Background: the front frame of a field robot has a low cross plate in the middle and, higher and further out, a side plate that carries a spring unit. A brace joins the two on each side.
- From the centre line, the low plate's upright flank is at 150 mm and reaches from 123 to 178 mm above the floor.
- The side plate's inner face is at 262 mm, and starts 315 mm above the floor.
- Both faces are upright and parallel, of 3 mm steel, and the brace is welded to them.
- A flat front panel lies against the brace near its upper end and is welded to it.
- Loads: 600 N along the brace from the spring, and a 1 kN knock from the front at mid-length.
- 20 pieces a year, used outdoors.

The knock decides the section, because 600 N along the brace is only about 6 MPa. Square tube of 16 × 16 × 2 spans 224 mm, so 1 kN in the middle bends it by 1,000 × 224 / 4 = 56 Nm, or about 134 MPa. S235 bears that.

Square tube also gives the front panel a flat to weld to, where a round one would touch along a line.

The brace leans 30° from upright. Both ends are sawn parallel at a steep slant, so each stands flat on its upright face with a footprint 32 mm high. With the lower end's middle at 162 mm, that footprint ends level with the top of the low plate, and the upper one lies well within the side plate. Two saw cuts and one drilled hole are all the work. The welds shut the tube at both ends, and without a vent the hot air inside blows through the last of them and leaves a pore that lets in water. So the brace has a 4 mm hole through one wall, drilled before welding, in the middle of its underside and 10 mm from its lower tip. There it also drains the tube, and takes next to nothing from its strength against the knock.

The part in build123d (millimetres):

```python
"""Strut: the brace, drawn upright along z from the middle of its lower end. In place it leans 30 degrees outward, with +x on its underside."""

import math
from build123d import *

sin = lambda degrees: math.sin(math.radians(degrees))
cos = lambda degrees: math.cos(math.radians(degrees))
X, Y, Z = Vector(1, 0, 0), Vector(0, 1, 0), Vector(0, 0, 1)
STEEL_T = 3
CLEAR = {3: 3.4, 4: 4.5, 5: 5.5, 6: 6.6, 8: 9, 10: 11, 16: 17}
FORK_GAP = 1
FRAME_X, TUBE_D, TUBE_WALL = 146, 22, 2
FORK_X = FRAME_X + FORK_GAP
RAIL_Z = 470
POST_Y, KNEE_Z, RAKE_ANGLE, POST_BOLTS = 440, 265, 22, (445, 400)
SILL_W, SILL_H, SILL_Z, SILL_FROM, SILL_TO, SILL_DRAIN = 25, 40, 138, -560, 492, -517
SILL_TOP = SILL_Z + SILL_H
RAKE_L = (KNEE_Z - SILL_TOP) / cos(RAKE_ANGLE)
CRUSH_PLAY = 0.1
WELD_CHAMFER = 1.2
CRUSH_TUBES = {"Rail sleeve": (10, SILL_H), "Low sleeve": (10, SILL_W), "Post sleeve": (12, TUBE_D)}  # welded in where bolts cross a tube
CRUSH_HOLE = {name: d + CRUSH_PLAY for name, (d, _) in CRUSH_TUBES.items()}
CHEEK_X = 265
CHEEK_FROM = FORK_X + STEEL_T
CHEEK_W = CHEEK_X - STEEL_T - CHEEK_FROM
STRUT = 16
STRUT_LEAN = 30
STRUT_L = CHEEK_W / sin(STRUT_LEAN)
STRUT_VENT = 10 - STRUT / 2 * cos(STRUT_LEAN) / sin(STRUT_LEAN)  # 10 from the lower tip, where the slanted cut leaves only the underside's wall to drill
LOW_BOLTS = (-532, -502)
VENT_D = 4  # in tubes that are welded shut
BATTERY_FRONT = -410
BATTERY_STEPS = ((25, 23), (35, 63))
BED_FRONT = BATTERY_FRONT + BATTERY_STEPS[0][0] + 1
HOLD_BOLTS = (-290, -170)
TRAY_BOLTS = (130, 370)
BASE_BOLT_YS = (*HOLD_BOLTS, *TRAY_BOLTS, BED_FRONT - 16)


def at(point, z=Z, x=None):
    """The place with its origin at point and its z and x axes as given."""
    x = x or (X if abs(Vector(z).X) < 0.9 else Y)
    return Plane(point, x, z).location


def pierce(places, d, depth):
    """Holes that reach depth to both sides of each place."""
    with Locations(*places):
        Cylinder(d / 2, 2 * depth, mode=Mode.SUBTRACT)


def tube_section(d=TUBE_D, wall=TUBE_WALL):
    with BuildSketch() as sketch:
        Circle(d / 2)
        Circle(d / 2 - wall, mode=Mode.SUBTRACT)
    return sketch.sketch


def box_section(w, h):
    with BuildSketch() as sketch:
        RectangleRounded(w, h, 1.5 * TUBE_WALL)
        RectangleRounded(w - 2 * TUBE_WALL, h - 2 * TUBE_WALL, 0.5 * TUBE_WALL, mode=Mode.SUBTRACT)
    return sketch.sketch


def sawn(section, length, start=0, end=0):
    """A length of tube along z, with mitres that rise toward +x."""
    extrude(Pos(0, 0, -50) * section, length + 100)
    split(bisect_by=Plane((0, 0, 0), z_dir=(-sin(start), 0, cos(start))), keep=Keep.TOP)
    split(bisect_by=Plane((0, 0, length), z_dir=(-sin(end), 0, cos(end))), keep=Keep.BOTTOM)


TUBES = {  # section, length, mitres
    "Top rail": (None, 2 * POST_Y, -45, 45),
    "Post": (None, RAIL_Z - KNEE_Z, -45, -RAKE_ANGLE / 2),
    "Rake": (None, RAKE_L, RAKE_ANGLE / 2, RAKE_ANGLE),
    "Crossbar": (None, 2 * (CHEEK_X - STEEL_T), 0, 0),
    "Bottom rail": ((SILL_W, SILL_H), SILL_TO - SILL_FROM, 0, 0),
    "Cross member": ((SILL_W, SILL_H), 2 * (FRAME_X - SILL_W), 0, 0),
    "Strut": ((STRUT, STRUT), STRUT_L, STRUT_LEAN - 90, STRUT_LEAN - 90),
}
TUBE_HOLES = {  # place along the tube, direction, diameter
    "Post": [(RAIL_Z - z, Y, CRUSH_HOLE["Post sleeve"]) for z in POST_BOLTS],
    "Bottom rail": [(SILL_DRAIN - SILL_FROM, Y, CLEAR[6]), *[(y - SILL_FROM, Y, CRUSH_HOLE["Rail sleeve"]) for y in BASE_BOLT_YS],
                    *[(y - SILL_FROM, X, CRUSH_HOLE["Low sleeve"]) for y in LOW_BOLTS]],
    "Cross member": [(FRAME_X - SILL_W, X, VENT_D)],
    "Strut": [(STRUT_VENT, X, VENT_D)],
}
name = "Strut"

box, length, start, end = TUBES[name]
with BuildPart() as piece:
    sawn(box_section(*box) if box else tube_section(), length, start, end)
    for z, way, d in TUBE_HOLES.get(name, []):
        pierce([at((0, 0, z), way)], d, SILL_H)
        if box and d in CRUSH_HOLE.values():  # the sleeve's weld lies in a chamfer, and is dressed flush
            with Locations(*[at(Z * z + face * box[way == Y] / 2, face) for face in (way, -way)]):
                CounterSinkHole(d / 2, d / 2 + WELD_CHAMFER, TUBE_WALL, 90)

result = piece.part
```
